Well plates of 127.76 x 85.48 mm with 3.18 mm corner radii lie in a drawer's nest with 0.64 mm of play in x and 0.72 mm in y, and this slider must take up both by pressing on one corner. From the seated plate's middle, with x outward and the slider's corner at -x, +y, it runs dry along x in an anodised aluminium slot 5.5 mm deep, from x = -116.5 to -56.5 mm and y = 38.5 to 49.5 mm, under a cover that ends at x = -95 mm, and a spring 5 mm across pushes it from x = -112 mm. When the drawer is fully out, a fixed stop at x = -90 mm, which covers y above 45 mm and heights of 7 to 10 mm over the slot's floor, must hold it 4 mm back so that plates drop in freely; the yearly need is 800, and ethanol is used for cleaning.

One spring has to move the plate in two directions, so the nose is cut at 30° to the slide. Without friction, a spring force F presses the plate with F along the slide and F / tan 30° = 1.7 F across it.

Held back 4 mm, the slanted face retreats 4 x sin 30° = 2 mm from the plate's corner. The play can bring a plate at most 0.64 x sin 30° + 0.72 x cos 30° = 0.9 mm toward it, so any plate drops in without touching.

A lug 9 mm high meets the fixed stop over 2 mm of height. It is 4 mm long, and when held back it still stays 1 mm clear of the cover behind it.

The slider is milled from acetal, which runs dry on anodised aluminium, does not scratch plates and withstands ethanol. The body is 10.8 mm wide and 5.3 mm high, 0.2 mm less than the slot each way, so it slides without twisting much.

The part in OpenSCAD (millimetres):

```openscad
// Pusher. Its slanted nose presses the plate into the A1 corner of the nest.

$fn = 96;
eps = 0.01;

MILL_R = 2.2;
PLATE = [127.76, 85.48, 14.35];  // SBS plate
PLATE_R = 3.18;
LEDGE_T = 2.5;
CARRIER_T = 8;
PUSHER_Y = 44;
PUSHER_W = 11;
PUSHER_X = [-112, -59];
NOSE_ANGLE = 30;
PUSHER_LUG = [-90, -86, 9];

y0 = PUSHER_Y - PUSHER_W / 2 + 0.1;
y1 = PUSHER_Y + PUSHER_W / 2 - 0.1;
back = [-sin(NOSE_ANGLE), cos(NOSE_ANGLE)];
corner = [PLATE_R - PLATE[0] / 2, PLATE[1] / 2 - PLATE_R] + back * PLATE_R;
nose_cut = 20;  // reach of the nose cutter, past the bar on every side

module outline(x0, x1, y0, y1, r = 0) {
    if (r > 0)
        offset(r = r) offset(delta = -r)
            translate([x0, y0]) square([x1 - x0, y1 - y0]);
    else
        translate([x0, y0]) square([x1 - x0, y1 - y0]);
}

module block(x0, x1, y0, y1, z0, z1, r = 0) {
    translate([0, 0, z0])
        linear_extrude(z1 - z0) outline(x0, x1, y0, y1, r);
}

module pusher() {
    difference() {
        union() {
            block(PUSHER_X[0], PUSHER_X[1], y0, y1, 0, CARRIER_T - LEDGE_T - 0.2, r = MILL_R);
            block(PUSHER_LUG[0], PUSHER_LUG[1], y0, y1, 0, PUSHER_LUG[2]);
        }
        // slanted nose
        translate([corner[0], corner[1], -eps])
            rotate([0, 0, NOSE_ANGLE])
                translate([-nose_cut, -nose_cut, 0])
                    cube([2 * nose_cut, nose_cut, CARRIER_T + 2 * eps]);
    }
}

pusher();
```
